Please design the plate that closes the right end of a scrubbing deck and carries both roller drives. From the front roller's axis, x rearward, z up, mm:

- Roller bearings come in two cartridges, 26.8 across, at x 0 and 74; M3 at ±14, 10 above.
- Motors sit at (-48.8,68.5) for the front roller and (-4.1,68.5) for the rear: 42 body, 14 pilot, four M3 on 15.5 radius. Endless belts pull up to 95 N and need tensioning.
- Housing: M4 at (-23,40), (21,42), (140.5,76); 4 mm dowels at (-37,24), (141,-5.5).
- Belt guard: M4 at (37,-17), (37,72).
- Inner skirt: M3 at z -19, x -12, 20, 54, 96, 134.
- The litter drawer rests here on a tongue, x 70 to 98, z 65.8 to 68.

Keep between z -28 and 92, and ahead of the tyre at x 150. It's wet there. Quantity: 3,000 a year.

Belts run true only if motors and rollers stand square to one flat plate, so a single plate carries all four: the motors on its inner face, the cartridges' flanges on its outer one. It is 6 mm aluminium 5052, laser cut and tumbled; it needs no paint in the wet, and M3 and M4 threads hold in it.

Each cartridge passes through a 27.1 mm hole and is screwed on by its flange. The housing's dowels set the plate's place, and three M4 screws hold it.

An endless belt must slip on loose and then be drawn tight. Each motor therefore sits in slots that point along its own belt, 35 degrees off upright for the front one and 49 for the rear. The pilot's slot is 16.8 mm long for a 14 mm pilot, which gives 2.8 mm of travel. The four screw slots turn with it. They are only 3.4 mm wide, so that an M3 button head, 5.7 across, bears on 1.15 mm at each side, about 7.4 mm² in all. A clamp force of 1,000 N presses there with some 136 MPa, and 5052 yields near 190. Slots 4.4 mm wide would leave 3.2 mm² and some 310 MPa: the heads would sink in and the motor could slip.

The front motor hangs out ahead of the housing, so the plate's upper corner reaches forward to x = -72. A window takes the drawer's tongue. The top edge at z = 90 leaves 2 mm to the limit.

CAD program (CadQuery, mm):

```python
"""Drive plate. Drawn as (x, z), from an origin 220 behind the front roller's axis and 46 below it.
The outer face is at 0, and the thickness runs inward from it."""

import math
import cadquery as cq

SIDES = (-1, 1)  # front, rear
CLEAR = {3: 3.4, 4: 4.5, 5: 5.5, 6: 6.6, 8: 9}  # clearance holes by thread
DOWEL_FREE = 4.1
ROLLER_XS = (-220, -146)
ROLLER_Z = 46
END_T = 6
END_X = (-262, -73)
END_FOOT = 22
INNER_SCREWS = [(x, 27) for x in (-232, -200, -166, -124, -86)]
CARTRIDGE = (26.8, 16, 41)
CARTRIDGE_SCREWS = [(s * 14, 10) for s in SIDES]
END_SCREWS, HOOD_SCREW, END_DOWELS = [(-243, 86), (-199, 88)], (-79.5, 122), [(-257, 70), (-79, 40.5)]
BELT_PITCH = 3
PULLEY_TEETH = (12, 44)
BELT_LENGTHS = (255, 294)
PULLEY_R = [n * BELT_PITCH / math.tau - 0.38 for n in PULLEY_TEETH]
BELT_SPANS = [(free + math.sqrt(free ** 2 - 8 * (PULLEY_R[1] - PULLEY_R[0]) ** 2)) / 4 for free in (length - sum(PULLEY_TEETH) * BELT_PITCH / 2 for length in BELT_LENGTHS)]
MOTOR_Z = 114.5
MOTOR_HOLES = [(15.5, 0), (0, 15.5), (-15.5, 0), (0, -15.5)]
BELT_LEANS = [math.degrees(math.acos((MOTOR_Z - ROLLER_Z) / gap)) for gap in BELT_SPANS]
MOTOR_XS = [x - gap * math.sin(math.radians(lean)) for x, gap, lean in zip(ROLLER_XS, BELT_SPANS, BELT_LEANS)]
DRIVE_TOP = 136
GUARD_SCREWS = [(sum(ROLLER_XS) / 2, 29), (-183, 118)]
BIN_Z = (ROLLER_Z, 114)
BIN_WALL = 2.2
BIN_TONGUE = (-150, -122)


def rounded(w, h, r, spots=((0, 0),)):
    """Blocks as thick as the plate, with rounded corners, centred on the spots."""
    return cq.Workplane("XY").pushPoints(list(spots)).rect(w, h).extrude(END_T).edges("|Z").fillet(r)


nose = MOTOR_XS[0] - 23
outline = [(END_X[0], END_FOOT, 28), (END_X[1], END_FOOT, 4), (END_X[1], DRIVE_TOP, 8), (nose, DRIVE_TOP, 20), (nose, 98, 20), (END_X[0], 60, 20)]
plate = cq.Workplane("XY").polyline([(x, z) for x, z, r in outline]).close().extrude(END_T)
for x, z, r in outline:
    plate = plate.edges("|Z").edges(cq.selectors.NearestToPointSelector((x, z, END_T / 2))).fillet(r)

cartridge_screws = [(x + u, ROLLER_Z + v) for x in ROLLER_XS for u, v in CARTRIDGE_SCREWS]
plate = (
    plate
    .pushPoints([(x, ROLLER_Z) for x in ROLLER_XS]).circle((CARTRIDGE[0] + 0.3) / 2).cutBlind(END_T)
    .pushPoints(INNER_SCREWS + cartridge_screws).circle(3 / 2).cutBlind(END_T)
    .pushPoints([*END_SCREWS, HOOD_SCREW]).circle(CLEAR[4] / 2).cutBlind(END_T)
    .pushPoints(END_DOWELS).circle(DOWEL_FREE / 2).cutBlind(END_T)
    .pushPoints(GUARD_SCREWS).circle(4 / 2).cutBlind(END_T)
)

tongue_at = (sum(BIN_TONGUE) / 2, BIN_Z[1] + (3.6 - BIN_WALL - 0.2) / 2)
plate = plate.cut(rounded(BIN_TONGUE[1] - BIN_TONGUE[0] + 2, BIN_WALL + 0.2 + 3.6, 0.5, [tongue_at]))

seat = rounded(14.4, 16.8, 7.1)
screws = rounded(CLEAR[3], 6, 1.6, MOTOR_HOLES)  # no wider: the screws' heads bear on both sides
for x, lean in zip(MOTOR_XS, BELT_LEANS):  # slots along each belt tension it
    for slots in (seat, screws):
        plate = plate.cut(slots.rotate((0, 0, 0), (0, 0, 1), lean).translate((x, MOTOR_Z, 0)))

result = plate
```
